Inside each main box beam of a transfer cart, something must keep the section square where side brackets push on it. Please design that piece. There are five places in each of two beams, so 600 a year; the middle place in each beam has no bracket.

The box has two webs with 160 between their inner faces and 380 between its flanges. Long fillet welds run along the two upper inner corners; the bottom flange is welded on from outside. The side brackets are 20 mm plates, welded to the outside of one web, in line with this piece. When the cart hangs from the crane, a bracket can bring in 14 kN at 375 from the web, which is 5.3 kN m.

The bottom flange goes on last, so until then a welder can reach in from below. Afterwards the box is closed and painted outside only. Air must be able to pass from one cell of the box to the next.

A flat plate across the box does this job, welded to both webs while the underside is still open. I cut it by plasma from 20 mm S355. That is the side bracket's thickness, so the two stand edge to edge through the web and the web itself isn't bent between them.

The outline fills the box, 160 x 380. All four corners are cut off by 20 mm. The upper two cuts clear the long corner welds, and the gaps left at all four let air pass between the cells.

The cut corners leave 340 mm of edge against each web. The bracket's moment then gives 5.3 kN m / (20 x 340² / 6) = 14 MPa, so the plate needs no further stiffening. It has no holes, and it fits either way round.

The part in FreeCAD (millimetres):

```python
"""Diaphragm."""

import FreeCAD as App
import Part
from FreeCAD import Vector

DECK_H = 500
DECK_T = 10
UNDER = DECK_H - DECK_T
CLEARANCE = 60
WEB_T = 20
FLANGE_T = 25
BEAM_W = 200
WEB_LOW, WEB_TOP = CLEARANCE + FLANGE_T, UNDER - FLANGE_T
SNIPE = 20

x = (BEAM_W - 2 * WEB_T) / 2
outline = Part.makePolygon([
    Vector(-x + SNIPE, WEB_LOW, 0),
    Vector(x - SNIPE, WEB_LOW, 0),
    Vector(x, WEB_LOW + SNIPE, 0),  # clears the long welds and vents the box
    Vector(x, WEB_TOP - SNIPE, 0),
    Vector(x - SNIPE, WEB_TOP, 0),
    Vector(-x + SNIPE, WEB_TOP, 0),
    Vector(-x, WEB_TOP - SNIPE, 0),
    Vector(-x, WEB_LOW + SNIPE, 0),
    Vector(-x + SNIPE, WEB_LOW, 0),
])
plate = Part.Face(outline).extrude(Vector(0, 0, WEB_T))

result = plate
Part.show(result)
```
